In a toy's wheel drive, 200,000 of these a year turn the motion of a motor through a right angle and pass it on, with 3:1 from the motor and 2.8:1 to the next gear. Take z = 0 at the motor's axis, which this gear's axis crosses squarely: the motor's 10-tooth pinion, module 0.5 and 3.15 mm in tip radius, lies between 4.5 and 12 mm from the gear's axis, and the next gear has 28 teeth of module 0.5 between z = 4.2 and 6.4 mm, 9.6 mm away. The gear turns with a 2 mm steel pin, 18 mm long and centred on z = 0, whose blind bores end at z = ±9.15 mm. It runs at 2,500 rpm between stops at z = −4.8 and 7.1 mm, in grease, and sees up to 21 mN m when a child forces the wheel.

The ratios give 30 face teeth and a 10-tooth spur pinion; both are moulded in one piece of acetal, so no joint has to carry the torque between them.

The face teeth stand on a disc 16.6 mm across and 1.3 mm thick, below the motor's pinion. They are 1 mm high and 1 mm long, at a mean radius of 7.7 mm. Twenty-one millinewton metres put 2.7 N on a tooth, or about 23 MPa at its 0.84 mm thick root. The disc's back runs 0.15 mm from its stop, which keeps the teeth in mesh as the motor's pinion pushes them away. The other way, the pin meets the end of its bore after 0.15 mm, before the disc can close the 0.2 mm to that pinion's tips.

A 6.5 mm hub carries the drive past the end of that pinion with 1.2 mm to spare. Above it the spur teeth run from 2.6 to 6.8 mm and overlap the next gear at both edges. The 1.94 mm bore is a press on the pin. All teeth draw along the axis, so the mould needs no slides.

The part in CadQuery (millimetres):

```python
"""Crown gear."""

from math import acos, cos, degrees, pi, radians, sin, tan
import cadquery as cq

DRAFT = 0.6  # degrees, on the hub
SLOPE = tan(radians(DRAFT))


def polar(r, angle):
    return r * cos(radians(angle)), r * sin(radians(angle))


MODULE = 0.5
PRESSURE = 20
SHIFT = 0.3
BACKLASH = 0.06
PIN_BORE = 1.94
LEAD_IN = 0.4
CROWN_TEETH = 30
PINION_TEETH = 10

CROWN_R, CROWN_ROOT, CROWN_TIP = 8.3, -3.35, -2.35
HUB_R, HUB_TOP, PINION_TOP = 3.25, 2.6, 6.8


def spur(teeth, low, high, shift, module=MODULE):
    """Involute teeth, the first of them on +x."""
    pitch = module * teeth / 2
    base = pitch * cos(radians(PRESSURE))
    root = pitch - module * (1.25 - shift)
    tip = module * (teeth / 2 + 1 + shift)
    middle = (root + tip) / 2

    def involute(r):
        a = acos(min(base / r, 1))
        return degrees(tan(a) - a)

    def half(r):
        thickness = pi * module / 2 + 2 * shift * module * tan(radians(PRESSURE)) - BACKLASH
        return degrees(thickness / 2 / pitch) + involute(pitch) - involute(r)

    profile = cq.Workplane("XY", origin=(0, 0, low)).moveTo(*polar(root, -half(root)))
    for k in range(teeth):
        angle = 360 * k / teeth
        profile = (
            profile.threePointArc(polar(middle, angle - half(middle)), polar(tip, angle - half(tip)))
            .lineTo(*polar(tip, angle + half(tip)))
            .threePointArc(polar(middle, angle + half(middle)), polar(root, angle + half(root)))
            .lineTo(*polar(root, angle + 360 / teeth - half(root)))
        )
    return profile.close().extrude(high - low)


# crown disc and hub
body = (
    cq.Workplane("XZ")
    .polyline([
        (0, CROWN_ROOT - 1.3),
        (CROWN_R, CROWN_ROOT - 1.3),
        (CROWN_R, CROWN_ROOT),
        (HUB_R + SLOPE * (HUB_TOP - CROWN_ROOT), CROWN_ROOT),
        (HUB_R, HUB_TOP),
        (0, HUB_TOP),
    ])
    .close()
    .revolve(360, (0, 0, 0), (0, 1, 0))
)

tooth = (
    cq.Workplane("YZ", origin=(CROWN_R - 1.1, 0, 0))
    .polyline([(-0.45, CROWN_ROOT - 0.1), (0.45, CROWN_ROOT - 0.1), (0.11, CROWN_TIP), (-0.11, CROWN_TIP)])
    .close()
    .extrude(1)
    .val()
)
crown = cq.Workplane("XY").polarArray(0, 0, 360, CROWN_TEETH).eachpoint(lambda loc: tooth.moved(loc))

result = (
    body.union(crown)
    .union(spur(PINION_TEETH, HUB_TOP, PINION_TOP, SHIFT))
    .faces(">Z")
    .workplane(origin=(0, 0, PINION_TOP))
    .cskHole(PIN_BORE, PIN_BORE + 2 * LEAD_IN, 90)
)
```
